Through a robot's hollow forearm reducer run a 28 mm hose tube and, round it, two bundles of leads up to 7 mm thick, which wind and unwind as the forearm rolls 150° each way. They must never touch the reducer's input, which has a 50 mm bore and spins at up to 2,450 rpm. Measured back from the reducer's output face, a hub that turns with the forearm has a 48 mm bore for the first 12 mm, and the spinning part with its screw heads follows as far as 74 mm. The forearm's sleeve bolts against the output face and has a recess there, 55 mm across and 2 mm deep. We need 400 a year.

A thin liner that turns with the forearm keeps the leads off the fast input. It is turned from acetal tube, which is smooth to cables and needs no grease.

The outside is 47.9 mm, a slip fit in the 48 mm hub, and leaves 1 mm to the spinning 50 mm bore. The inside is 45 mm, so the space round the hose tube is 8.5 mm wide and a 7 mm bundle can still move. That leaves a wall of 1.45 mm.

The liner reaches 75 mm behind the output face, 1 mm past the last screw heads. A flange 54 mm across and 2 mm thick fills the sleeve's recess, so bolting on the sleeve traps it without screws or glue. The bore's rear edge is chamfered by 0.5 mm, where the leads enter.

The model, in build123d:

```python
"""Guide tube. z runs along its axis toward the forearm; the reducer's output face is at z = 132."""

from build123d import *

J4_OUT_X = 132
GUIDE_D = 48
HOLLOW = 45  # the liner's bore, for the hose tube and the leads


def closed(runs):
    """A sketch through runs of one point (a corner) or three (an arc), joined by straight lines."""
    with BuildSketch() as sketch:
        with BuildLine():
            for run, following in zip(runs, runs[1:] + runs[:1]):
                if len(run) == 3:
                    ThreePointArc(*run)
                if (run[-1] - following[0]).length > 1e-6:
                    Line(run[-1], following[0])
        make_face()
    return sketch.sketch


def half_section(profile):
    """The corners (radius, z) of a profile of (diameter, z) or (diameter, z, chamfer)."""
    points, corners = [Vector(p[0] / 2, p[1]) for p in profile], []
    for k, (point, p) in enumerate(zip(points, profile)):
        corners += [point + (other - point).normalized() * p[2] for other in (points[k - 1], points[(k + 1) % len(points)])] if len(p) == 3 else [point]
    return corners


GUIDE_PROFILE = [(HOLLOW, 57, 0.5), (GUIDE_D - 0.1, 57, 0.4), (GUIDE_D - 0.1, J4_OUT_X), (GUIDE_D + 6, J4_OUT_X), (GUIDE_D + 6, J4_OUT_X + 2), (HOLLOW, J4_OUT_X + 2)]
profile = GUIDE_PROFILE

with BuildPart() as part:
    revolve(Plane.XZ * closed([[p] for p in half_section(profile)]), Axis.Z)

result = part.part
```
